- Collects the current of three switches and leads it to one cable lug: 63 A continuously, through one switch at a time.
- It lies on the milled top of an aluminium rib, 14 mm wide and 111 mm long, which is at the same potential and cooled by a fan. Datum: the middle of that face.
- Three brass bushes, 9.5 mm across, stand on it at x = -48, -18 and 12. An M4 screw passes through each into the rib.
- The lug sits at x = 48 under an M5 screw. Its palm is 11 mm along the rib and 12 mm across it.
- Ceramic pads rise 1.8 mm above the rib along one side, 7.1 mm from the centreline.
- Thyristor leads at another potential cross 6 mm above the rib; 2.9 mm must stay free.
- Room air is up to 40 °C. 6,000 are needed a year.

Aluminium's oxide makes a poor contact, so the current should run from bush to lug in copper and use the rib only as a base and a cooler. ETP copper conducts best for its price, and tin keeps the contact faces from tarnishing.

The section is 12 x 1.5 mm. At 63 A that is 3.5 A/mm², and 5.6 A/mm² beside the M4 holes, where 7.5 x 1.5 mm remain. From the farthest bush, 96 mm away, the bar makes about 0.4 W (63² x 0.0172 x 0.096/18), which the rib takes up.

The 12 mm width carries the lug's palm and stops 1.1 mm short of the ceramic pads. The 1.5 mm thickness leaves 4.5 mm below the crossing leads. At 108 mm long, the bar supports the last bush and the lug fully and ends within the rib.

Holes are 4.5 and 5.5 mm, for M4 and M5. A flat part with four holes, 6,000 times a year, is pierced and blanked from strip.

The model, in CadQuery:

```python
"""Common bar. Joins three line bushes to the line lug."""

import cadquery as cq

PAIRS, SINK_LUG = (-40, -10, 20), 48
COPPER_T = 1.5
BAR_W = 12
LINK_RIM = 5
BUSH_X = -8
CLEAR = {3: 3.4, 4: 4.5, 5: 5.5, 8: 9}
RIB_SCREWS = [x + BUSH_X for x in PAIRS]

start, end = RIB_SCREWS[0] - LINK_RIM, SINK_LUG + 7

result = (
    cq.Workplane("XY")
    .center((start + end) / 2, 0)
    .rect(end - start, BAR_W)
    .extrude(COPPER_T)
    .edges("|Z")
    .fillet(2)
)
result = (
    result.cut(cq.Workplane("XY").center(SINK_LUG, 0).circle(CLEAR[5] / 2).extrude(COPPER_T))
    .cut(
        cq.Workplane("XY")
        .pushPoints([(x, 0) for x in RIB_SCREWS])
        .circle(CLEAR[4] / 2)
        .extrude(COPPER_T)
    )
)
```
